The left sweeping brush of a robot vacuum cleaner throws dirt from the room's corners under the machine. Design its hub; the bristles are bought as nylon tufts, 2.5 mm in diameter and 38 mm long, to be stapled into holes.

Heights from the floor, radii from the brush axis, in mm:
- Drive shaft: a hexagon from 13.5 down to 4.5, tapering by 0.6° a side from 5 to 4.8 across flats, with a round bead of 5.7 diameter at 7.5.
- Robot's underside: at 8.5, with a conical recess round the shaft, radius 18 at its mouth and 14 at height 15.
- Bristle tips must reach radius 55 and press lightly on the floor.

Seen from above it turns clockwise at 170 rpm. The motor can stall at 0.11 N m when the brush meets a chair leg, and nothing may break. Owners pull the brush off by hand to clear hair. 100,000 a year.

Chair legs and hand removal both ask for something elastic, so the hub is moulded in TPU and its tuft holes are drilled afterwards.

Three arms, 5.2 mm wide, end 24 mm from the axis. Each tuft sits 7 mm deep, so 31 mm stand out and the tips reach 55 mm. The holes point 11° downward from a height of 4.4 mm. Free tips would end about 1.5 mm below the floor, and that bend is what presses them on it.

The arms are set 3 mm off centre, towards the side they turn to. At their ends the tufts therefore lean back about 7° from the radius and trail over obstacles. The arms' tops are at 7.8 mm, 0.7 under the robot; their undersides clear the floor by 2.2 mm.

The hexagonal socket is 5.1 mm across flats at its mouth, tapers as the shaft does, and has a groove for the shaft's bead, over which the elastic hub clicks. A ring-shaped hollow below keeps the walls round the socket near 2 mm; the arms stay solid, about 5 mm thick, for the drilled holes.

The model, in FreeCAD:

```python
"""Left brush hub."""

import math
import FreeCAD as App
import Part
from FreeCAD import Vector

FINE_DRAFT = 0.6


def lean(height, draft):
    return height * math.tan(math.radians(draft))


UNDER = 8.5
BRUSH_ARMS = 3
BRUSH_TRAIL = 3
BRUSH_LOW, BRUSH_HIGH, HUB_R, ARM_R = 2.2, 13.5, 11.5, 24
TUFT_D = 2.5
TUFT_ROOT = 7
TUFT_Z = 4.4
TUFT_DROOP = 11
HEXAGON = 5
HEXAGON_L = 9
BEAD_D = 5.7
BEAD_Z = 7.5

Z_AXIS = Vector(0, 0, 1)


def outline(*corners):
    """A polygon; a corner's third number is its radius."""
    points = [Vector(corner[0], corner[1], 0) for corner in corners]
    count = len(points)
    arcs, starts, ends = [], [], []
    for i, (x, y, *radius) in enumerate(corners):
        point = points[i]
        if not radius or not radius[0]:
            arcs.append(None)
            starts.append(point)
            ends.append(point)
            continue
        r = radius[0]
        back = (points[i - 1] - point).normalize()
        ahead = (points[(i + 1) % count] - point).normalize()
        half = back.getAngle(ahead) / 2
        inward = (back + ahead).normalize()
        start = point + back * (r / math.tan(half))
        end = point + ahead * (r / math.tan(half))
        middle = point + inward * (r / math.sin(half) - r)
        arcs.append(Part.Arc(start, middle, end).toShape())
        starts.append(start)
        ends.append(end)
    edges = []
    for i in range(count):
        if arcs[i]:
            edges.append(arcs[i])
        edges.append(Part.LineSegment(ends[i], starts[(i + 1) % count]).toShape())
    return Part.Wire(edges)


def span(x0, x1, y0, y1, radius=0):
    return outline((x0, y0, radius), (x1, y0, radius), (x1, y1, radius), (x0, y1, radius))


def prism(plan0, z0, plan1, z1):
    """A solid with straight sides from one plan at z0 to the other at z1."""
    return Part.makeLoft([plan0.translated(Vector(0, 0, z0)), plan1.translated(Vector(0, 0, z1))], True, True)


def turned(*profile):
    """A profile of (radius, z) revolved about z."""
    face = Part.Face(outline(*profile)).rotated(Vector(0, 0, 0), Vector(1, 0, 0), 90)
    return face.revolve(Vector(0, 0, 0), Z_AXIS, 360)


def on_arm(side, arm):
    """The mouth of a tuft's hole in a brush hub, with z along the tuft."""
    turn = App.Placement(Vector(0, 0, 0), App.Rotation(Z_AXIS, 360 * arm / BRUSH_ARMS))
    mouth = App.Placement(Vector(ARM_R, side * BRUSH_TRAIL, TUFT_Z), App.Rotation(Vector(0, 1, 0), 90 + TUFT_DROOP))
    return turn * mouth


def hexagon(flats):
    r = flats / 2 / math.cos(math.radians(30))
    return outline(*[(r * math.cos(math.radians(60 * k)), r * math.sin(math.radians(60 * k))) for k in range(6)])


def bead(z, by=0):
    """The ring on the shaft's hexagon that the hub clicks over: a ramp of 20 degrees on, one of 30 off."""
    r, core = BEAD_D / 2 + by, 2.2
    on, off = ((r - core) / math.tan(math.radians(angle)) for angle in (20, 30))
    return turned((0, z - 0.1 - on), (core, z - 0.1 - on), (r, z - 0.1), (r, z + 0.1), (core, z + 0.1 + off), (0, z + 0.1 + off))


def brush_hub_blank(side):
    hub = turned((0, BRUSH_LOW), (HUB_R, BRUSH_LOW), (HUB_R - 0.4, 7.5, 2), (5, 10, 2), (4.6, BRUSH_HIGH), (0, BRUSH_HIGH))
    arm_top = UNDER - 0.7
    inset = lean(arm_top - BRUSH_LOW, 3)
    y0, y1 = side * BRUSH_TRAIL - 2.6, side * BRUSH_TRAIL + 2.6
    arm = prism(span(0, ARM_R + 0.1, y0, y1, 1), BRUSH_LOW,
                span(inset, ARM_R + 0.1 - inset, y0 + inset, y1 - inset, 1 - inset), arm_top)
    arms = [arm.rotated(Vector(0, 0, 0), Z_AXIS, 360 * k / BRUSH_ARMS) for k in range(BRUSH_ARMS)]
    hub = hub.multiFuse(arms).removeSplitter()
    hub = hub.cut(turned((4.4, BRUSH_LOW), (HUB_R - 2, BRUSH_LOW), (HUB_R - 2.3, 6.2, 0.8), (4.7, 8, 0.8)))
    depth = HEXAGON_L + 0.3
    hub = hub.cut(prism(hexagon(HEXAGON + 0.1), BRUSH_HIGH,
                        hexagon(HEXAGON + 0.1 - 2 * lean(depth, FINE_DRAFT)), BRUSH_HIGH - depth))  # slides on the shaft; the bead holds it
    hub = hub.cut(bead(BEAD_Z, 0.05))
    r, lead_in = HEXAGON / 2, 0.6
    return hub.cut(turned((0, BRUSH_HIGH + lead_in), (r + lead_in, BRUSH_HIGH + lead_in), (r + lead_in, BRUSH_HIGH),
                          (r, BRUSH_HIGH - lead_in), (r, BRUSH_HIGH - 1), (0, BRUSH_HIGH - 1)))


def brush_hub(side):
    hub = brush_hub_blank(side)
    hole = turned((0, 1), (TUFT_D / 2, 1), (TUFT_D / 2, -TUFT_ROOT), (0, -TUFT_ROOT - 0.75))
    for k in range(BRUSH_ARMS):
        hub = hub.cut(hole.transformed(on_arm(side, k).toMatrix()))
    return hub.removeSplitter()


result = brush_hub(-1)
Part.show(result)
```
